Pivot for a ratchet pawl in a spring motor. It fixes into a cast iron boss and carries a steel pawl 1.9 mm thick with a 5.2 mm hole.

From the boss face, measured outwards: the pawl should run with about 0.2 mm free on each side, and a large gear sweeps across at 4.9 mm, so nothing may come near that. Inwards, the boss and wall are 13 mm thick, tapped M4 right through, with a counterbore 4.1 mm across and 1 mm deep at the face.

The pawl pushes sideways with 184 N at full wind and knocks when it drops. A repairman must be able to take the pivot out with a screwdriver. One per motor, so 20,000 a year.

A shoulder screw does it in one piece. The shoulder is 5 mm across and 2.3 mm long: the pawl's 1.9 mm plus 0.2 mm on each side. It seats on the boss, so tightening the screw can't pinch the pawl.

The head is 7.5 mm across to cover the 5.2 mm hole, and 1.7 mm high. It ends 4.0 mm from the boss, 0.9 mm short of the gear. Its slot is 1 mm wide and 0.8 mm deep.

The M4 part is 12.5 mm long, nearly the full depth of the iron. Its thread is rolled, which leaves a plain neck of 3.55 mm under the shoulder. That is wider than the core of the tapped hole, so it sits in the counterbore.

Bending at the neck is 184 × 1.15 / 4.4 = 48 MPa, which soft C10C stands easily. Cold heading makes shoulder and head from wire with almost no waste.

The model, in FreeCAD:

```python
"""Pawl stud, along z with its head up. The boss face is at z = -14."""

import math

import FreeCAD as App
import Part
from FreeCAD import Vector

WALL_FRONT = -27
PAWL_FACE = -14
PAWL_T = 1.9
STUD_D = 5
PAWL_Y, STUD_THREAD = PAWL_FACE + 0.2, (4, 0.7)

STUD_HEAD, STUD_SLOT = PAWL_Y + PAWL_T + 0.2, (1, 0.8)

d, pitch = STUD_THREAD
neck = (d - 0.65 * pitch) / 2
tip = WALL_FRONT + 0.5
head_r = 3.75
head_top = STUD_HEAD + 1.7
width, depth = STUD_SLOT

# Rolled thread, neck, shoulder and rounded head, revolved about z
shank = Part.makePolygon([
    Vector(0, 0, tip),
    Vector(d / 2 - 0.7 * pitch, 0, tip),
    Vector(d / 2, 0, tip + 0.7 * pitch),
    Vector(d / 2, 0, PAWL_FACE - 1.4 * pitch),
    Vector(neck, 0, PAWL_FACE - pitch),
    Vector(neck, 0, PAWL_FACE),
    Vector(STUD_D / 2, 0, PAWL_FACE),
    Vector(STUD_D / 2, 0, STUD_HEAD),
    Vector(head_r - 0.2, 0, STUD_HEAD),
])
c = math.cos(math.radians(45))
lower_round = Part.Arc(
    Vector(head_r - 0.2, 0, STUD_HEAD),
    Vector(head_r - 0.2 + 0.2 * c, 0, STUD_HEAD + 0.2 - 0.2 * c),
    Vector(head_r, 0, STUD_HEAD + 0.2),
).toShape()
side = Part.makeLine(Vector(head_r, 0, STUD_HEAD + 0.2), Vector(head_r, 0, head_top - 0.4))
upper_round = Part.Arc(
    Vector(head_r, 0, head_top - 0.4),
    Vector(head_r - 0.4 + 0.4 * c, 0, head_top - 0.4 + 0.4 * c),
    Vector(head_r - 0.4, 0, head_top),
).toShape()
top = Part.makePolygon([
    Vector(head_r - 0.4, 0, head_top),
    Vector(0, 0, head_top),
    Vector(0, 0, tip),
])
profile = Part.Wire(shank.Edges + [lower_round, side, upper_round] + top.Edges)
stud = Part.Face(profile).revolve(Vector(0, 0, 0), Vector(0, 0, 1), 360)

# Screwdriver slot
slot = Part.makeBox(
    2 * head_r + 1, width, depth,
    Vector(-head_r - 0.5, -width / 2, head_top - depth),
)

result = stud.cut(slot)
Part.show(result)
```
